One of our robot's motors stands upright on the turret, where falling spray dust and passing hoses can hit it. It needs a shield above and on its −x side; the other sides stay open for air and leads.

Take the motor's axis and its seat face as datum. The motor is 174 mm square and 277 mm high, with a red encoder cap on top; leave at least 50 mm of air over that. Its plugs are on the +x side, out to x = 138 and up to 193 mm high. The casting offers one pad, level with the seat, from x = −136 to −80 and y = 36 to 90, with M6 threads at (−120, 48) and (−120, 78). The turret turns at 110° a second. Yearly need: 4,000.

One strip of 2 mm DC01, laser-cut and bent three times, gives foot, wall, roof and lip with no welding. It is painted against rust.

The wall's inner face stands at x = −101, 14 mm off the motor. The roof's underside is at 337 mm, which leaves 60 mm over the cap. The strip is 192 mm wide, so it covers the motor's 174 mm with 5 mm to spare on one side and 13 on the other. At the free edge a 29 mm lip turns down and stiffens the roof; it ends at 310 mm, well above the plugs.

The foot reaches out to x = −132, and the two 6.6 mm holes sit clear of the bend. Both are near one end, because the only pad is there. That makes the hood a lopsided cantilever, so I'd check it for rattling at full turning speed.

The model, in OpenSCAD:

```openscad
/* J1 motor hood, drawn on its side: the origin is the motor's axis at the seat face, X is the brief's x, Y points up and Z is the brief's -y. */

$fn = 96;
eps = 0.01;

CLEARANCE = 6.6;  // M6
HOOD_T = 2;
J1_HOOD_SPAN = [-92, 100];
J1_HOOD_LINE = [[-132, 1], [-102, 1], [-102, 338], [95, 338], [95, 310]];
J1_HOOD_SCREWS = [[-120, 48], [-120, 78]];

function way(a, b) = (b - a) / norm(b - a);
function left(v) = [-v.y, v.x];

// A quarter bend at corner p, from direction a to direction b.
function bend(p, a, b, middle, r) =
    let (centre = p + (b - a) * middle, steps = $fn / 4)
    [for (i = [0 : steps]) let (t = 90 * i / steps) centre + r * (a * sin(t) - b * cos(t))];

// The line that runs at this distance to the left of an open line of square corners.
function beside(line, distance, middle) =
    let (n = len(line))
    [
        line[0] + left(way(line[0], line[1])) * distance,
        for (i = [1 : n - 2])
            let (a = way(line[i - 1], line[i]), b = way(line[i], line[i + 1]))
            each bend(line[i], a, b, middle, middle - sign(cross(a, b)) * distance),
        line[n - 1] + left(way(line[n - 2], line[n - 1])) * distance
    ];

function reversed(points) = [for (i = [len(points) - 1 : -1 : 0]) points[i]];

// Sheet along a middle line, bent at an inner radius of 1.5 thicknesses.
module folded(line, thick, z0, z1) {
    translate([0, 0, z0])
        linear_extrude(z1 - z0)
            polygon(concat(
                beside(line, thick / 2, 2 * thick),
                reversed(beside(line, -thick / 2, 2 * thick))
            ));
}

difference() {
    folded(J1_HOOD_LINE, HOOD_T, J1_HOOD_SPAN[0], J1_HOOD_SPAN[1]);

    rotate([-90, 0, 0])
        for (p = J1_HOOD_SCREWS)
            translate([p.x, p.y, -eps])
                cylinder(d = CLEARANCE, h = HOOD_T + 2 * eps);
}
```
